When a welding arm's shoulder reaches either end of its travel, the lower arm runs against a round iron post on the gear case, and something must soften that contact. The post's free end is 32 mm long, 38 mm across at the tip and drafted 1.5° toward its root, with an M6 thread in the tip for a screw and a bought flanged sleeve (9 mm outside, 3 long under a 13 mm collar); the arm's flank must first touch the soft piece 28 mm from the post's centre line, and the drive can then press on with 29 kN. Oil mist and weld dust reach the place; 500 a year are needed.

The two ends of the travel load different sides of the same post, so I make a cap that is the same all round. First touch at 28 mm sets its outside at 56 mm, tapering to 55.3 for the mould. Over the drafted post that leaves a wall of 8.2 mm at the rim and 8.7 near the tip. The rubber takes the knock out of the contact; at 29 kN it is squeezed hard, and the iron post carries the force. The flank then comes to rest nearer than 28 mm, by up to the wall's 8 mm, and the arm needs clear room for that beyond first touch.

NBR stands the oil mist. The cap is pressed in a shut mould over a core with the post's taper, so it seats along its whole length.

The roof is 3.4 mm thick and has a 9.2 mm hole for the sleeve. Tightening the screw brings the collar down to the sleeve's 3 mm, so the rubber is pinched by 0.4 mm and no more.

The model, in FreeCAD:

```python
"""Shoulder damper. A cap; its rim lies on z = 0."""

import math
import FreeCAD as App
import Part
from FreeCAD import Vector

DRAFT = math.tan(math.radians(1.5))

DAMPER_POST = 38
DAMPER_D = 56
DAMPER_ENDS = (-26, -58)
BUFFER_SLEEVE_OUTER = 9
BUFFER_FLOOR = 3.4

deep = DAMPER_ENDS[0] - DAMPER_ENDS[1]
top = Vector(0, 0, deep)

skirt = Part.makeCone(DAMPER_D / 2, (DAMPER_D - 0.7) / 2, deep)
crown = Part.makeCone((DAMPER_D - 0.7) / 2, (DAMPER_D - 7) / 2, BUFFER_FLOOR, top)
post = Part.makeCone(DAMPER_POST / 2 + DRAFT * deep, DAMPER_POST / 2, deep)
hole = Part.makeCylinder((BUFFER_SLEEVE_OUTER + 0.2) / 2, BUFFER_FLOOR, top)

damper = skirt.fuse(crown).cut(post).cut(hole).removeSplitter()

result = damper
Part.show(result)
```
